- Holds a radio receiver to the inside of a plastic cover on a small indoor quadcopter.
- Receiver: bare board, 10 x 10 mm, 0.7 g, with a flat back; its parts face away from the wall.
- Wall: smooth moulded ABS, nearly upright.
- The pad shouldn't show past the board's edges, even when placed by hand.
- Wall hits at 5 m/s stop the craft in about 5 mm, which pulls on the receiver with 1.8 N.
- No screws or curing time; 20,000 a year.

Double-sided foam tape needs no fixings and holds at once, so I cut the pad from it with a steel-rule die. At 8 x 7 mm it leaves 1 mm or more of the board free on every side for careless placing. Its area is 55 mm², so the 1.8 N of a crash is only 0.03 MPa on the adhesive. The foam is 1 mm thick, which takes up small unevenness in the wall and softens the knock. Corners rounded by 1 mm are less likely to lift and start a peel.

The model, in build123d:

```python
"""Receiver pad."""

from build123d import *

TAPE_W = 8
TAPE_H = 7
TAPE_THICK = 1
TAPE_CORNER = 1

with BuildPart() as pad:
    with BuildSketch():
        RectangleRounded(TAPE_W, TAPE_H, TAPE_CORNER)
    extrude(amount=TAPE_THICK)

result = pad.part
```
